A robot vacuum backs up to its dock and rests two studs against sprung contacts, through which it charges at up to 1 A. Design the contact; the dock has two, one turned over.

- It is clamped by one 2.2 mm screw, between a 5 mm boss and a flat plate behind it. The plate runs on behind the part as far as the stud and past it; the other way it ends 3.5 mm from the screw. Two lugs on the plate, 8.3 mm apart, flank the part at the screw and hold it straight.
- The stud is 6 mm across, 37 mm sideways from the screw. With the robot docked, its face stands 14.2 mm ahead of the plate. It is level with the screw, or about 4 mm lower when the robot comes without its mop.
- The contact comes out through a window 13 × 9.2 mm centred on the stud, in a 2 mm panel whose front is 8.4 mm ahead of the plate.
- About 1 N on the stud. It must still touch if the robot stops 2 mm short, and survive 1.5 mm too far.
- No edge may catch the robot or a finger.
- Thousands of dockings in household dust; a soldered lead.
- 200,000 a year.

Spring and conductor can be one piece, so I stamp it from phosphor bronze strip, 8 mm wide and 0.4 mm thick, with four bends and nickel plating. A stud that comes 4 mm low still meets about 3 mm of that width.

The foot lies flat under the screw, and its end takes the lead. From a slight kink the arm leans off the plate, then turns forward to a nose 10 mm wide. The stud presses 33 mm from the kink. The arm stands 5° further out when free, so docking bends it by 33 × tan 5° = 2.9 mm. As a cantilever this strip gives 2.55 mm per newton, hence 1.1 N. The stress at the kink is 1.1 × 33 / 0.213 = 170 MPa.

Docked, the arm still leans by 3°, which leaves 1.7 mm before it lies on the plate. The stress is then about 280 MPa, well within hard bronze.

The nose ends in a leg bent back 9.5 mm. Even when free, its edge stays about 0.8 mm behind the panel's front, where nothing can catch on it. The nose's long edges do stand out, by up to 8.9 mm, and if left square they could catch a finger. So the stamping tool coins the strip's long edges round on both faces, to a radius of 0.1 mm, before it bends the strip. Tumbling the bent parts would tangle them and upset the arm's 5°.

CAD program (build123d, mm):

```python
"""Dock contact. A sprung strip as the docked robot holds it, in its own frame: screwed at the origin, x toward the dock's middle, z toward the robot. Its lead is soldered to the foot."""

from math import cos, radians, tan
from build123d import *

BIG, SMALL = 2.9, 2.2
CLEAR = {BIG: 3.4, SMALL: 2.6}
STUD_Y = 22
LEAF_Y = 59


def discs(points, d):
    with BuildSketch() as plan:
        with Locations(*points):
            Circle(d / 2)
    return plan.sketch


def disc(d, at=(0, 0)):
    return discs([at], d)


def prism(sketches, z0, z1, draft=0, plane=Plane.XY):
    """Extrusions from z0, where they have the sketch's size, to z1; the draft narrows them on the way."""
    solids = []
    for sketch in sketches if isinstance(sketches, list) else [sketches]:
        for face in sketch.faces():
            with BuildPart():
                solid = extrude(face if face.normal_at().Z > 0 else -face, amount=abs(z1 - z0), taper=draft).solid()
            solids.append(plane.location * Pos(0, 0, z0) * (solid if z1 > z0 else solid.mirror(Plane.XY)))
    return solids


def pocket(*feature, **how):
    add(prism(*feature, **how), mode=Mode.SUBTRACT)


LEAF_T, LEAF_W, LEAF_R = 0.4, 8, 1.5
LEAF_EDGE = 0.1  # radius of the long edges, coined before bending: a finger can reach them at the nose
LEAF_LEAN = 3
LEAF_RUN = (6, 4, LEAF_Y - STUD_Y - 5, 13.8, 10, 9.5)  # foot, kink, arm, reach, nose and return

foot, kink, arm, reach, nose, back = LEAF_RUN
t, r, lean = LEAF_T, LEAF_R, radians(LEAF_LEAN)
under = [(kink, 0), (arm + t, (arm + t - kink) * tan(lean)), (arm + t, reach), (arm + nose - t, reach)]
over = [(arm + nose, reach + t), (arm, reach + t), (arm, (arm - kink) * tan(lean) + t / cos(lean)), (kink - t * tan(lean / 2), t)]
with BuildPart() as leaf:
    with BuildSketch(Plane.XZ) as section:
        Polygon((-foot, 0), *under, (arm + nose - t, reach - back), (arm + nose, reach - back), *over, (-foot, t), align=None)
        for corner, radius in zip(under + over, (r + t, r + t, r, r, r + t, r + t, r, r)):
            fillet(section.vertices().sort_by_distance((*corner, 0))[0], radius)
    extrude(amount=LEAF_W / 2, both=True)
    sides = leaf.edges().group_by(Axis.Y)
    fillet([edge for edge in [*sides[0], *sides[-1]] if edge.length > 1], LEAF_EDGE)  # not the cut ends; it runs on through the kink's short arcs
    pocket(disc(CLEAR[SMALL]), 0, t)

result = leaf.part
```
